- Keeps a transformer's laminated core electrically apart from the steel that clamps and carries it, so that the core is earthed at one point only.
- Four are pressed between the core's yokes and clamps. Each clamp's face is 1170 x 126, with two M16 bolts 550 either side of the middle, 60 from the edge next to the windings.
- The yoke's contact face starts at that same edge: 90 high, up to 930 long.
- Two bolts press each pair of clamps with 8 kN each.
- A fifth lies flat under the lower yoke, in two cradles 100 long with grooves 130 wide. Core and coils, about 1.3 t, rest there on a strip 66 wide. Two steel stirrups, 100 wide and 310 either side of the middle, are welded to the lower clamps and pass close under this board; they carry the core when it is lifted out.
- Voltage across it: at most one turn, 11.6 V.
- Hot mineral oil for life.
- 1000 a year.

The voltage is tiny, so thickness is set by handling and pressure, not by insulation strength. I use 2 mm pressboard, which soaks up oil and keeps its grip in it. Rubber would creep and let the bolts go slack.

Pressure is low in both places. At the clamps, 16 kN on about 74 000 mm² is 0.2 MPa. Under the core, 13 kN on 2 × 100 × 66 mm² is 1 MPa. The stirrups are as wide as the cradles are long, so they press no harder when the core hangs in them.

The board has the clamp's full outline, 1170 x 126, so bare steel cannot touch the core beyond the yoke's edge. Two 17.5 mm holes pass the bolts, and the corners are rounded by 5 mm so that they do not fray. The same board drops into the 130 mm cradles with 2 mm each side. Its holes do no harm there, so one shape cut from flat sheet serves all five places.

The model, in OpenSCAD:

```openscad
// Clamp board. Insulates a clamp, or the stirrups, from the core, which is earthed by its one bond alone.

$fn = 96;

CHANNEL_H = 126;
CLEAR_16 = 17.5;
CLAMP_L = 1170;
YOKE_BOLT_X = 550;
YOKE_BOLT_Z = 60;
CLAMP_BOARD = [CLAMP_L, 2];
CORNER_R = 5;

module rounded_rectangle(w, h, r) {
    offset(r = r)
        square([w - 2 * r, h - 2 * r], center = true);
}

rotate([90, 0, 0])
    linear_extrude(height = CLAMP_BOARD[1])
        difference() {
            translate([0, CHANNEL_H / 2])
                rounded_rectangle(CLAMP_BOARD[0], CHANNEL_H, CORNER_R);
            for (x = [-YOKE_BOLT_X, YOKE_BOLT_X])
                translate([x, YOKE_BOLT_Z])
                    circle(d = CLEAR_16);
        }
```
